A motor's brushes feed its coils through five equal segments round the shaft; this is one. With 500,000 motors a year, 2.5 million are needed. Lengths run rearward from the rotor core.
- Brush: 3 mm wide, running from 15 to 21 on a finished diameter of 10. The track is turned true on the finished rotor.
- Neighbours: the same segment every 72°, with a 0.5 gap.
- Coil wires: two ends of 0.5 mm, lying 7.35 from the axis at 9.6, to be trapped and welded.
- Coil ends reach back to 7.9. A fan ring, 9.5 inside radius, stands round the wires.
- The segment is moulded into a resin hub on a 5 mm shaft. Resin may cover it ahead of 13.5 and behind 21.6, but not between.
- Current: 4.1 A steady, 29 A at stall. Speed: up to 9,200 rpm.

Current, welding and a sliding brush all point to copper. At this number, one strip stamping that is curved and bent in the die beats any machined segment.

The sheet is 0.8 thick and starts at 10.3 across. Skimming to 10 leaves 0.65 on the track, which runs from 14 to 21.6 and passes the brush by 1.0 and 0.6 at its ends.

The resin can't cover the track, so the bar is anchored beyond it. At the rear, a claw 2 wide dives inward at 50°. In front, a riser steps outward under the resin.

The riser leads to a hook 1.8 wide, folded back over the two wires so that they can be pressed and welded. Its section of 1.44 mm² carries 4.1 A at 2.8 A/mm². Folded, it reaches 8.4 from the axis and clears the fan ring by 1.1.

The part in FreeCAD (millimetres):

```python
"""Commutator bar.

Its z is the shaft's axis and points to the rear; its origin lies 12.2 behind the rotor core.
BAR_END and the lengths named _Z run from the motor's front face, and the core ends at 39 from there.
"""

import math
import FreeCAD as App
import Part
from FreeCAD import Vector

PLAY = 0.1
POLES = 5  # teeth, coils and bars
POLE_STEP = 360 / POLES
WIRE_D = 0.5
COMM_D, BAR_T, SKIM, BAR_Z, TRACK_Z, BAR_END = 10, 0.8, 0.15, 51.2, 53, 60.6
SLIT_W = 0.5
HOOK_W, HOOK_R, HOOK_Z, HOOK_L, HOOK_BEND = 1.8, 6.3, 48.6, 2, 0.3
CLAW_W, CLAW_H, CLAW_SLOPE = 2, 0.9, 50  # each bar's rear end dives into the resin
COMM_R = COMM_D / 2
BARREL_R = COMM_R + SKIM - BAR_T
RISER_Z = BAR_Z - HOOK_BEND - BAR_T
EYE_R = HOOK_R + BAR_T + WIRE_D / 2
ORIGIN, AXIS = Vector(0, 0, 0), Vector(0, 0, 1)


def profile(corners, angle):
    """A face through corners (u, v) or (u, v, radius), in the plane through the axis at that angle.

    u is the radius, v runs along the axis.
    """
    points = [Vector(c[0], 0, c[1]) for c in corners]
    bends = []  # a sharp corner's point, or the start, middle and end of its arc
    for i, corner in enumerate(corners):
        point = points[i]
        if len(corner) == 2:
            bends.append([point])
            continue
        radius = corner[2]
        back = (points[i - 1] - point).normalize()
        ahead = (points[(i + 1) % len(points)] - point).normalize()
        half = back.getAngle(ahead) / 2
        reach = radius / math.tan(half)
        middle = point + (back + ahead).normalize() * (radius / math.sin(half) - radius)
        bends.append([point + back * reach, middle, point + ahead * reach])
    edges = []
    for i, bend in enumerate(bends):
        edges.append(Part.LineSegment(bends[i - 1][-1], bend[0]).toShape())
        if len(bend) == 3:
            edges.append(Part.Arc(*bend).toShape())
    return Part.Face(Part.Wire(edges)).rotated(ORIGIN, AXIS, angle)


def bar_skin(folded):
    """Inner and outer line of a bar before skimming, each from the tip of its claw to the tip of its hook."""
    shelf, tight, wide = HOOK_R, HOOK_BEND, HOOK_BEND + BAR_T
    eye, top = WIRE_D / 2, shelf + BAR_T
    slope = math.radians(CLAW_SLOPE)
    r, z = BARREL_R - CLAW_H, BAR_END + PLAY + tight * math.tan(slope / 2) + CLAW_H / math.tan(slope)
    inner = [(r, z), (BARREL_R, BAR_END + PLAY + tight * math.tan(slope / 2), tight), (BARREL_R, RISER_Z, wide), (shelf, RISER_Z, tight)]
    outer = [(r + BAR_T * math.cos(slope), z + BAR_T * math.sin(slope)), (COMM_R + SKIM, BAR_END + PLAY + wide * math.tan(slope / 2), wide), (COMM_R + SKIM, RISER_Z + BAR_T, tight), (top, RISER_Z + BAR_T, wide)]
    if folded:
        snug = 0.99  # leaves a land between the fold's two quarter rounds
        inner += [(shelf, HOOK_Z - eye - BAR_T, (eye + BAR_T) * snug), (top + WIRE_D + BAR_T, HOOK_Z - eye - BAR_T, (eye + BAR_T) * snug), (top + WIRE_D + BAR_T, HOOK_Z + HOOK_L)]
        outer += [(top, HOOK_Z - eye, eye * snug), (top + WIRE_D, HOOK_Z - eye, eye * snug), (top + WIRE_D, HOOK_Z + HOOK_L)]
    else:
        tip = EYE_R + HOOK_L + math.radians(90) * (eye + BAR_T / 2)
        inner += [(shelf, HOOK_Z - eye - BAR_T, eye + BAR_T), (tip, HOOK_Z - eye - BAR_T)]
        outer += [(top, HOOK_Z - eye, eye), (tip, HOOK_Z - eye)]
    return [[(c[0], c[1] - BAR_Z, *c[2:]) for c in line] for line in (inner, outer)]


folded = True
skimmed = True

inner, outer = bar_skin(folded)
bar = profile(inner + outer[::-1], -POLE_STEP / 2).revolve(ORIGIN, AXIS, POLE_STEP)
slit = Part.makeBox(2 * COMM_D, SLIT_W, 4 * COMM_D, Vector(-COMM_D, -SLIT_W / 2, -2 * COMM_D))
for angle in (-POLE_STEP / 2, POLE_STEP / 2):
    bar = bar.cut(slit.rotated(ORIGIN, AXIS, angle))
# Ahead of the brush track only the hook is left, and behind it only the claw
for width, z in ((HOOK_W, -COMM_D), (CLAW_W, BAR_END - BAR_Z)):
    for y in (width / 2, -width / 2 - COMM_D):
        bar = bar.cut(Part.makeBox(2 * COMM_D, COMM_D, COMM_D, Vector(0, y, z)))
if skimmed:
    z = TRACK_Z - BAR_Z
    bar = bar.cut(profile([(COMM_R, z), (COMM_R + 2 * SKIM, z - 2 * SKIM), (COMM_R + 2 * SKIM, z + COMM_D), (COMM_R, z + COMM_D)], -90).revolve(ORIGIN, AXIS, 180))

result = bar.removeSplitter()
Part.show(result)
```
